It carries a drone's propeller and joins it to the motor's magnet ring and shaft. Depths are from the propeller's seat, downward.

- Propeller: hub 37 mm across, four M3 screws on a 23 mm circle, reaching 6 mm deep.
- Shaft: 10.03 mm, pressed in, with a collar 14 mm across that must lie below the seat, its underside at 1.5 mm.
- Bearing: its inner ring, 13.8 mm outside, is clamped at 9 mm depth.
- Magnet ring: steel, 85 mm bore, 88 mm outside, bonded, top edge at 9 mm. The magnets inside it start at 12 mm.
- Fixed parts below: a bearing tower 28 mm across, top at 8 mm, with a 19 mm opening; windings up to 10 mm depth, between radii of 30 and 38 mm.
- Load: 105 N upward and 3.5 N m at 4,300 rpm.
- The windings need cooling air.
- Make 1,200 a year.

Bore, bearing nose and ring spigot must run true to each other at 4,300 rpm, so they are turned in one chucking. The bell is 6061, anodised.

Torque goes from ring to propeller through the bell itself. The shaft's collar lies in a 15 mm recess and takes the thrust.

The 13 mm nose reaches through the tower's opening and touches only the bearing's inner ring. Round it, a 30 mm hub ends at 7 mm depth, 1 mm above the tower, and gives the propeller screws their M3 threads.

Outside the hub the underside is turned out to a 2.5 mm roof, to save weight. The recess over the windings has its roof at 7 mm depth, which clears them by 3 mm.

The spigot is 84.96 mm across, for a thin bond in the ring, and 3 mm long, so that it ends where the magnets start. Ten slots of 14 × 5.4 mm through the sloping rim let air out above the windings.

The model, in CadQuery:

```python
"""Rotor bell. z points up and the propeller's seat is at z = 50, so a depth of 9 mm is z = 41."""

import math
import cadquery as cq

MOTOR_D = 88
RING_BORE = 85
RING_TOP = 41
BELL_TOP = 50
BELL_RIM = 41.5
BELL_SLOPE = 41
BEARING_BORE = 10
BOND_GAP = 0.04
MAGNET_TOP = 38
RECESS_D, RECESS_Z, BELL_ROOM_D, BELL_ROOF, HUB_D, HUB_Z, NOSE_D = 82.4, 43, 68, 47.5, 30, 43, 13
VENTS, VENT_R, VENT_W, VENT_L = 10, 38, 5.4, 14
COLLAR_D = 14
COLLAR_T = 1.5
PROP_PCD = 23


def sin(degrees):
    return math.sin(math.radians(degrees))


def cos(degrees):
    return math.cos(math.radians(degrees))


def tan(degrees):
    return math.tan(math.radians(degrees))


def turned(point, degrees):
    x, y = point
    return x * cos(degrees) - y * sin(degrees), x * sin(degrees) + y * cos(degrees)


PROP_HOLES = [turned((PROP_PCD / 2, 0), a) for a in (45, 135, 225, 315)]


def lathed(profile):
    """A piece turned about z from its half section, as (diameter, z)."""
    return (
        cq.Workplane("XZ")
        .polyline([(d / 2, z) for d, z in profile])
        .close()
        .revolve(360, (0, 0), (0, 1))
    )


COLLAR_ROOM_D = COLLAR_D + 1
BELL_FLAT_D, BELL_SPIGOT_D = MOTOR_D - 2 * (BELL_TOP - BELL_RIM) * tan(BELL_SLOPE), RING_BORE - BOND_GAP

blank = lathed([(COLLAR_ROOM_D, BELL_TOP), (BELL_FLAT_D, BELL_TOP), (MOTOR_D, BELL_RIM), (MOTOR_D, RING_TOP), (BELL_SPIGOT_D, RING_TOP), (BELL_SPIGOT_D, MAGNET_TOP),
                (RECESS_D, MAGNET_TOP), (RECESS_D, RECESS_Z), (BELL_ROOM_D, RECESS_Z), (BELL_ROOM_D, BELL_ROOF), (HUB_D, BELL_ROOF), (HUB_D, HUB_Z), (NOSE_D, HUB_Z),
                (NOSE_D, RING_TOP), (BEARING_BORE, RING_TOP), (BEARING_BORE, BELL_TOP - COLLAR_T), (COLLAR_ROOM_D, BELL_TOP - COLLAR_T)])
vents = (
    cq.Workplane("XY", origin=(0, 0, RECESS_Z - 1))
    .polarArray(VENT_R, 0, 360, VENTS)
    .slot2D(VENT_L, VENT_W, 90)
    .extrude(BELL_TOP)
)
bell = (
    blank.cut(vents)
    .faces(">Z")
    .workplane(origin=(0, 0, BELL_TOP))
    .pushPoints(PROP_HOLES)
    .hole(2 * 1.5)
)

result = bell
```
